- First layer of a servo rotor's laminated core. Cores come off the press one after another, and this layer must keep each from joining the last.
- Datum: the rotor's axis, with one magnet's centre line at 0°.
- Next layer: 0.5 thick, with eight pegs 2.5 across and 0.25 high on a 48 circle, the first at 22.5°. It has eight 6 mm holes on a 46.5 circle, the first at 0°, which must stay open.
- Other side: a flat ring is pressed against it.
- Shaft seat: 36.05, press fit.
- Eight magnets 22 wide lie on the core's flats, 28.5 from the axis. They end 0.5 short of the ring, level with this layer's inner face, and that end play must stay free.
- Speed 2,500 rpm, torque 18 N m peak.
- One per motor, 6,000 a year.

This layer has to accept the next one's pegs but offer none of its own. So where the others are half-sheared, it is pierced right through: eight 2.5 mm holes on the 48 mm circle. The 0.25 mm pegs end inside its 0.5 mm thickness, so the outer face stays flat for the ring and nothing grips the core stamped before it.

It is the same M400-50A as the rest of the core and comes from the same progressive die, with the piercing punches called in once per core. That keeps the bore, flats and holes in line with the other layers.

The outline is that of the other layers: a 63 mm circle cut by eight flats 22.2 mm wide, which leaves a low rib between neighbouring flats. There the ribs place the magnets; here the flats only keep the 0.5 mm past the magnets' ends free. The 6 mm holes leave 2.25 mm of steel both to the 36 mm bore and to the flats.

The model, in build123d:

```python
"""Rotor end sheet."""

import math
from build123d import *

SHEET_T = 0.5
LOCK_D = 2.5
ROTOR_LOCK_PCD = 48
POLES = 8
ROTOR_D, ROTOR_BORE, BAND_T = 72, 36, 0.5
MAGNET_W, MAGNET_T, MAGNET_PLAY = 22, 7, 0.2
MAGNET_SEAT = ROTOR_D / 2 - BAND_T - MAGNET_T
ROTOR_SHEET_D, ROTOR_HOLE_PCD, ROTOR_HOLE = 63, 46.5, 6


def turned(point, degrees):
    c, s = math.cos(math.radians(degrees)), math.sin(math.radians(degrees))
    return (point[0] * c - point[1] * s, point[0] * s + point[1] * c)


def ring_of(point, count=4):
    return [turned(point, 360 * k / count) for k in range(count)]


ROTOR_LOCKS = ring_of(turned((ROTOR_LOCK_PCD / 2, 0), 180 / POLES), POLES)
ROTOR_HOLES = ring_of((ROTOR_HOLE_PCD / 2, 0), POLES)


def rotor_plan():
    """A flat for each magnet, with a low rib between neighbours."""
    with BuildSketch() as plan:
        Circle(ROTOR_SHEET_D / 2)
        with PolarLocations(MAGNET_SEAT, POLES):
            Rectangle(MAGNET_T, MAGNET_W + MAGNET_PLAY, align=(Align.MIN, Align.CENTER), mode=Mode.SUBTRACT)
        Circle(ROTOR_BORE / 2, mode=Mode.SUBTRACT)
        with Locations(*ROTOR_HOLES):
            Circle(ROTOR_HOLE / 2, mode=Mode.SUBTRACT)
    return plan.sketch


plan = rotor_plan()
locks = ROTOR_LOCKS

with BuildPart() as sheet:
    extrude(plan, amount=SHEET_T)
    with Locations(*locks):
        Hole(LOCK_D / 2)

result = sheet.part
```
